- Receives the hose plug of a table unit and joins it to three valves, two relief valves and a pressure sensor.
- Datum: the plug's axis at the case's outer wall; depth goes inward, x to the right, z up.
- Plug: nose 7.2 mm across, ending at depth 11.5. An O-ring of 1.5 mm section sits at depth 9 in a groove 5.06 mm across. Lugs turn between depths 2.4 and 4.1, out to radius 6.5.
- A flat lid closes the back at depth 18. It has a step 0.6 mm high and carries the ports: valves at x −19.5, −3.5 and 12.5, z −18.5; reliefs at x 11 and −3, z 0; sensor at x −16.3, z 2. Allow 4 mm round each.
- Room: x −38 to 26; the case's floor is at z −25, its ceiling at z 24.
- Air at 1.1 bar, proof. One per unit, 20,000 a year.

Six ports and a plug could be joined with tees and tube, but each joint is a possible leak. One shallow chamber behind all the ports replaces them. It is 42 × 29 mm inside and 4 mm deep, just wide enough for the outermost ports, and it stands on the case's floor.

The walls are 2 mm of ABS. At proof pressure the flat front bends to about 0.11 × 29² / (2 × 2²) = 11.6 MPa, well below the material's strength. The lid is welded on, so it is ABS too.

The socket stands 7.7 mm out from the front and starts at depth 4.3, just behind the turning lugs. Its bore is 7.5 mm at the O-ring, which leaves 1.23 mm for the 1.5 mm section, a squeeze of 18%. A flared mouth leads the ring in.

Chamber and socket both lie along the pull, so injection moulding needs only a core for one and a pin for the other.

The part in CadQuery (millimetres):

```python
"""Air block. The socket of the hose plug, and the chamber that joins it to the valves and the sensor.

The brief's datum lies at (0, -57.5, 27) here: depth is y + 57.5, the brief's z is z - 27, and x is the same.
"""

import math
import cadquery as cq

DRAFT = 1
WALL = 2
SPLIT_Z = 27
BLOCK_X, BLOCK_W, BLOCK_H, BLOCK_Y, BLOCK_D = -3.5, 46, 33, -39.5, 6
SOCKET_D = 7.5
SOCKET_Y = -53.2


def slope(length, angle=DRAFT):
    return length * math.tan(math.radians(angle))


def spun(points):
    """The solid of a half section: (r, y) about the socket's axis, with y from its mouth."""
    return (
        cq.Workplane("XY", origin=(0, SOCKET_Y, SPLIT_Z))
        .polyline(points)
        .close()
        .revolve(360, (0, 0, 0), (0, 1, 0))
    )


def block_plan(inset):
    return (
        cq.Sketch()
        .rect(BLOCK_W - 2 * inset, BLOCK_H - 2 * inset)
        .vertices()
        .fillet(4 - inset)
        .reset()
    )


depth, r = BLOCK_Y - BLOCK_D - SOCKET_Y, SOCKET_D / 2
back = cq.Workplane("XZ", origin=(BLOCK_X, BLOCK_Y, WALL + BLOCK_H / 2))

block = back.placeSketch(block_plan(0)).extrude(BLOCK_D, taper=DRAFT)
chamber = back.placeSketch(block_plan(WALL)).extrude(BLOCK_D - WALL, combine=False, taper=DRAFT)
socket = spun([(0, 0), (r + WALL, 0), (r + WALL + slope(depth), depth), (0, depth)])
bore = spun([(0, 0), (r + 0.6, 0), (r + 0.04, 1), (r - 0.04, depth + WALL), (0, depth + WALL)])

result = block.cut(chamber).union(socket).cut(bore)
```
